Between a motor's rear wall and its optical encoder sits this carrier, which places the detector board square to the shaft on a hot motor; 20,000 a year. From the wall, it centres in a collar of 45 mm bore, 3 mm high, is held by three M2.5 screws on radius 18.5 at 90, 210 and 330° and clocked by a 2.5 mm dowel on 19.5 at 60°, and clears a bearing keeper within radius 18.5 whose screw heads stand 3.6 mm high, and a turning hub of 9.84 mm. Its far face, 7.5 mm out, takes a 1 mm detector board (radius 8.6 to 21.7, 52° each side of 270°) with M2 screws on 11.8 at 235 and 305°, 2.5 mm dowels on 15 at 227 and 313° and pins 0.6 mm proud underneath, and a dust ring with M2 screws on radius 20 at 0, 120 and 180°.

Heat is the first concern: the base bears metal to metal on an aluminium motor, so A380 grows with it and keeps the detector centred. It is die-cast, then turned on both sides so that the two faces are parallel.

The outside is 44.97 mm, 0.03 under the collar. The front is hollowed 3.8 mm deep to a 39 mm rim, which leaves 0.2 mm over the keeper's screw heads. Bosses stand in the hollow round the screws and the dowel, so these bear on full height. The hub passes through a 12 mm bore with 1 mm all round.

The floor is 3.7 mm thick. Under the detector board a 1.2 mm well keeps the pins 0.6 mm off the earthed metal. The board bears only round its screws and dowels and along its rim, and 2.5 mm of floor remains below. The detector's dowel holes are reamed to 2.48 mm for a press fit. The clocking dowel's hole has 0.1 mm of play, so it never fights the collar.

The model, in build123d:

```python
"""Encoder base."""

from functools import cache
from math import cos, hypot, radians, sin, sqrt
from build123d import *

CORE_DRAFT = 3  # degrees, on the walls of the cast hollow and well
LEAD = 0.3  # lead-in chamfers
SLIP = 0.03  # play of a pilot, taken off the male part
CLEAR = {2: 2.4, 2.5: 2.9, 3: 3.4}  # clearance holes
BASE_D, BASE_H, BASE_T, BASE_RIM_BORE, BASE_BORE = 45, 7.5, 3.7, 39, 12
BASE_SCREW_R, BASE_ANGLES, BASE_BOSS_D = 18.5, (90, 210, 330), 6.4
RING_SCREW_R, RING_ANGLES, RING_BOSS_D = 20, (0, 120, 180), 5
DOWEL_D = 2.5
DOWEL_FIT = 0.02
DOWEL_R = 19.5
DOWEL_ANGLE = 60
EYE_ANGLE, TRACK_R = 270, 14.5  # where the light crosses the disc
DETECTOR_SCREW_R, DETECTOR_SCREW_SPAN = 11.8, 35
DETECTOR_DOWEL_R = 15
DETECTOR_DOWEL_SPAN = 43
WELL_DEEP, WELL_IN, WELL_OUT, WELL_SPAN = 1.2, 17.2, 21.4, 49  # room under the detector board
WELL_CHORD, WELL_EYE_R = 13.1, 5.2  # it reaches in to this far from the axis, and further round the sensor


def polar(r, angle):
    return (r * cos(radians(angle)), r * sin(radians(angle)))


def around(r, angles):
    return [polar(r, a) for a in angles]


def facing_front(z):
    """The plane across the axis at z, for features that grow toward -z."""
    return Plane((0, 0, z), x_dir=(1, 0, 0), z_dir=(0, 0, -1))


def half_section(*points):
    """A face through (radius, z) points, to revolve about z."""
    return Face(Wire.make_polygon([(r, 0, z) for r, z in points]))


def sector(r0, r1, middle, span, corner):
    """Part of a ring, span degrees to each side of middle."""
    with BuildSketch() as part_ring:
        Circle(r1)
        Circle(r0, mode=Mode.SUBTRACT)
        Polygon((0, 0), *around(2 * r1, (middle - span, middle, middle + span)), align=None, mode=Mode.INTERSECT)
        fillet(part_ring.vertices(), corner)
    return part_ring.sketch


DETECTOR_SCREWS = around(DETECTOR_SCREW_R, (EYE_ANGLE - DETECTOR_SCREW_SPAN, EYE_ANGLE + DETECTOR_SCREW_SPAN))
DETECTOR_DOWELS = around(DETECTOR_DOWEL_R, (EYE_ANGLE - DETECTOR_DOWEL_SPAN, EYE_ANGLE + DETECTOR_DOWEL_SPAN))
DOWEL = polar(DOWEL_R, DOWEL_ANGLE)


@cache
def base_hollow():
    """The room in the front of the encoder base, for the keeper, between the screw bosses."""
    with BuildPart() as hollow:
        with BuildSketch(Plane.XY.offset(-1)) as outline:
            Circle(BASE_RIM_BORE / 2)
            with Locations(*around(BASE_SCREW_R, BASE_ANGLES)):
                Circle(BASE_BOSS_D / 2, mode=Mode.SUBTRACT)
            with Locations(*around(RING_SCREW_R, RING_ANGLES), DOWEL):
                Circle(RING_BOSS_D / 2, mode=Mode.SUBTRACT)
            fillet(outline.vertices().filter_by(lambda v: abs(hypot(v.X, v.Y) - BASE_RIM_BORE / 2) < 0.01), 1.5)
        extrude(amount=BASE_H - BASE_T + 1)
        draft(hollow.faces().filter_by(GeomType.CYLINDER), Plane.XY.offset(-1), CORE_DRAFT)
        fillet(hollow.edges().group_by(Axis.Z)[-1], 0.8)
    return hollow.part


def base_well():
    """Room for the pins, vias and tracks under the detector board, which bears only round its screws and dowels and along its rim."""
    arc = sector(WELL_IN, WELL_OUT, -EYE_ANGLE, WELL_SPAN, 1.5)
    with BuildPart() as well:
        with BuildSketch(facing_front(BASE_H + 1)) as outline:
            add(arc)
            with Locations((0, WELL_CHORD)):
                Rectangle(2 * sqrt(WELL_IN ** 2 - WELL_CHORD ** 2), WELL_IN - WELL_CHORD, align=(Align.CENTER, Align.MIN))
            with Locations(polar(TRACK_R, -EYE_ANGLE)):
                Circle(WELL_EYE_R)
            fillet(outline.vertices().filter_by(lambda v: abs(v.Y - WELL_CHORD) < 0.01), 1)
        extrude(amount=WELL_DEEP + 1, taper=CORE_DRAFT)
    return well.part


r = (BASE_D - SLIP) / 2
with BuildPart() as base:
    revolve(half_section((BASE_BORE / 2, 0), (r - LEAD, 0), (r, LEAD), (r, BASE_H - LEAD), (r - LEAD, BASE_H), (BASE_BORE / 2, BASE_H)), Axis.Z)
    add(base_hollow(), mode=Mode.SUBTRACT)
    add(base_well(), mode=Mode.SUBTRACT)
    with Locations(*around(BASE_SCREW_R, BASE_ANGLES)):
        Hole(CLEAR[2.5] / 2)
    with Locations(*around(RING_SCREW_R, RING_ANGLES), *DETECTOR_SCREWS):
        Hole(1)
    with Locations(DOWEL):
        Hole(DOWEL_D / 2 + 0.05)
    with Locations(*DETECTOR_DOWELS):
        Hole((DOWEL_D - DOWEL_FIT) / 2)

result = base.part
```
